Both ends of a servomotor's laminated stator need a register that centres a bearing shield, whose pilot is 49.96 mm across and 1.8 mm long. Seven pieces go into each motor, 140,000 a year: four in front, and three behind with a closing sheet. From the shaft's axis, M3 tie screws pass at (±24, 14.5) and (±14.5, -24), a 3 mm earthing pin at (24, -14.5) and keys for M5 screws at the corners (±22.3, ±22.3); the front shield is 55 mm square and the rear one 56 mm wide, the clamping force is about 6 kN, the peak torque 3.4 Nm, and the toothed sheets of 0.5 mm electrical steel beside it will copy its outline and its means of holding together.

A machined ring would need its own fit to the stack. A sheet of the same 0.5 mm M400-50A strip as the toothed ones, with a 50 mm bore in place of teeth, comes out of the same stamping line and stacks with them. Four sheets make a register 2.0 mm deep, so the 1.8 mm pilot never touches the toothed iron.

The outline is 55 mm square. Its corners are notched to 18.8 mm from the axis, which leaves 3.2 mm round the centre of each M5 key. The screw holes are 3.4 mm; the narrowest web, between hole and bore, is 1.3 mm. The pin hole is 3 mm, so that a spring pin presses on bare metal and carries the earth.

Three half-sheared pegs of 1.5 mm, 0.25 mm high, press into pits of 1.48 mm in the next sheet. The die thus gives out a pack and not loose sheets.

CAD program (FreeCAD, mm):

```python
"""End lamination. Its wide bore is the register for a shield's pilot."""

import FreeCAD as App
import Part
from FreeCAD import Vector

HALF = 27.5
PILOT_D = 50
TIE_OUT, TIE_SIDE = 24, 14.5
TIES = [(-TIE_OUT, TIE_SIDE), (TIE_OUT, TIE_SIDE), (TIE_SIDE, -TIE_OUT), (-TIE_SIDE, -TIE_OUT)]
EARTH_PIN_AT = (TIE_OUT, -TIE_SIDE)
EARTH_PIN_D = 3
CLEARANCE = {2.5: 2.9, 3: 3.4}
SHEET = 0.5
STACK_NOTCH, STACK_NOTCH_R, STACK_EDGE_R = 18.8, 4, 1.5
DIMPLE_D, DIMPLE_HEIGHT, DIMPLE_GRIP = 1.5, 0.25, 0.02  # the pegs are so much wider than the pits
PIT_D = DIMPLE_D - DIMPLE_GRIP
STACK_DIMPLES = [(-TIE_OUT, -TIE_SIDE), (-TIE_SIDE, TIE_OUT), (TIE_SIDE, TIE_OUT)]


def notched_square(half, notch, notch_r, edge_r, height):
    """The motor's section: a square whose corners leave room for the mounting screws."""
    square = Part.makeBox(2 * half, 2 * half, height, Vector(-half, -half, 0))
    corner = Part.makeBox(half, half, height, Vector(notch, notch, 0))
    square = square.cut([corner.rotated(Vector(0, 0, 0), Vector(0, 0, 1), 90 * k) for k in range(4)])

    def upright_edges(on_side):
        found = []
        for e in square.Edges:
            c = e.CenterOfMass
            if e.BoundBox.ZLength > height / 2 and (max(abs(c.x), abs(c.y)) > half - 0.01) == on_side:
                found.append(e)
        return found

    square = square.makeFillet(notch_r, upright_edges(False))
    return square.makeFillet(edge_r, upright_edges(True))


def stack_sheet(bore_d):
    sheet = notched_square(HALF, STACK_NOTCH, STACK_NOTCH_R, STACK_EDGE_R, SHEET)
    holes = [Part.makeCylinder(bore_d / 2, SHEET)]
    holes += [Part.makeCylinder(CLEARANCE[3] / 2, SHEET, Vector(x, y, 0)) for x, y in TIES]
    holes.append(Part.makeCylinder(EARTH_PIN_D / 2, SHEET, Vector(*EARTH_PIN_AT, 0)))
    return sheet.cut(holes)


sheet = stack_sheet(PILOT_D)
dimples = STACK_DIMPLES

pits = [Part.makeCylinder(PIT_D / 2, DIMPLE_HEIGHT, Vector(x, y, 0)) for x, y in dimples]
pegs = [Part.makeCylinder(DIMPLE_D / 2, DIMPLE_HEIGHT, Vector(x, y, SHEET)) for x, y in dimples]
lamination = sheet.cut(pits).fuse(pegs).removeSplitter()

result = lamination
Part.show(result)
```
